An indoor serving robot of 80 kg, loaded, rolls on a pair of swivel casters at each end. This piece holds one pair above openings in the base plate. Positions are in mm, across and outward from the robot's centre.

- It stands on three posts at (±150, 133) and (0, 178). Each has an M8 thread and a spigot 10.75 in diameter and 1.5 high.
- Two caster plates, 3 thick, bolt to its underside at (±80, 160), each with four M6 x 10 screws on a 45 square, driven from below.
- A flat battery floor lies on its top, held by M4 screws at (±82, 128) and, at the rear end only, (±25, 162). Nothing may stand proud there.
- When the robot rocks onto a corner, one caster bears 450 N.
- Nothing may reach further out than 205.
- 4,000 a year.

The top has to stay flat and the underside carries the casters, so a plain plate does both jobs. It is laser-cut from 8 mm mild steel, tapped and powder-coated; there is nothing to bend.

The thickness follows from the screws. An M6 x 10 through a 3 mm caster plate reaches 7 mm in, so it gets a full thread and still ends below the top. The post screws are countersunk M8, flush in 18.2 mm sinks, and the 11 mm holes under them centre on the posts' spigots.

For strength I take 450 N midway between two posts 157 mm apart: 450 x 157/4 = 17.7 N m. On 60 x 8 mm, with two thread holes taken off the width, that is 28 MPa.

The outline is 328 x 72 mm with its outer corners cut off, and ends 192 mm out. One drawing serves both ends; at the front the two inner M4 threads stay empty.

The part in FreeCAD (millimetres):

```python
"""Caster bracket."""

import FreeCAD as App
import Part
from FreeCAD import Vector

SPIGOT_HOLE = 11
CASTER_X = 80
CASTER_Y = 160
CASTER_HOLES = 45
YOKE_T, YOKE_CORNERS, YOKE_POSTS = 8, [(164, 120), (164, 146), (114, 192)], [(-150, 133), (0, 178), (150, 133)]  # the rear caster bracket
HOOD_HOLES, KEEPER_SCREWS = (164, 256), [(-25, 162), (25, 162)]


def grid(at, pitch):
    """The four corners of a hole pattern."""
    w, h = pitch if isinstance(pitch, tuple) else (pitch, pitch)
    return [(at[0] + i * w / 2, at[1] + j * h / 2) for i in (-1, 1) for j in (-1, 1)]


def both_sides(places):
    return [(side * x, y) for side in (-1, 1) for x, y in places]


def holes(*patterns):
    """Cylinders for each (diameter, places)."""
    return [Part.makeCylinder(d / 2, YOKE_T + 2, Vector(x, y, -1)) for d, places in patterns for x, y in places]


def mirrored(half):
    """Corners from left to right, given those of the right half."""
    return [(-a, b) for a, b in half[::-1]] + list(half)


YOKE_SINK = 18.2  # for ISO 10642 M8


def caster_bracket_blank():
    """Drawn at the rear. It stands on three posts, and carries two casters above their openings in the base plate."""
    corners = [Vector(x, y, 0) for x, y in mirrored(YOKE_CORNERS)]
    outline = Part.Face(Part.makePolygon(corners + corners[:1]))
    plate = outline.extrude(Vector(0, 0, YOKE_T))
    plate = plate.makeFillet(9, [e for e in plate.Edges if e.BoundBox.ZLength > YOKE_T / 2])
    return plate.cut(holes((SPIGOT_HOLE, YOKE_POSTS), (6, both_sides(grid((CASTER_X, CASTER_Y), CASTER_HOLES))), (4, grid((0, 0), HOOD_HOLES)[::2] + KEEPER_SCREWS if False else grid((0, 0), HOOD_HOLES)[1::2] + KEEPER_SCREWS)))


bracket = caster_bracket_blank()
sink_depth = (YOKE_SINK - SPIGOT_HOLE) / 2  # 90 degree countersink
for x, y in YOKE_POSTS:
    bracket = bracket.cut(Part.makeCone(SPIGOT_HOLE / 2, YOKE_SINK / 2, sink_depth, Vector(x, y, YOKE_T - sink_depth)))

result = bracket
Part.show(result)
```
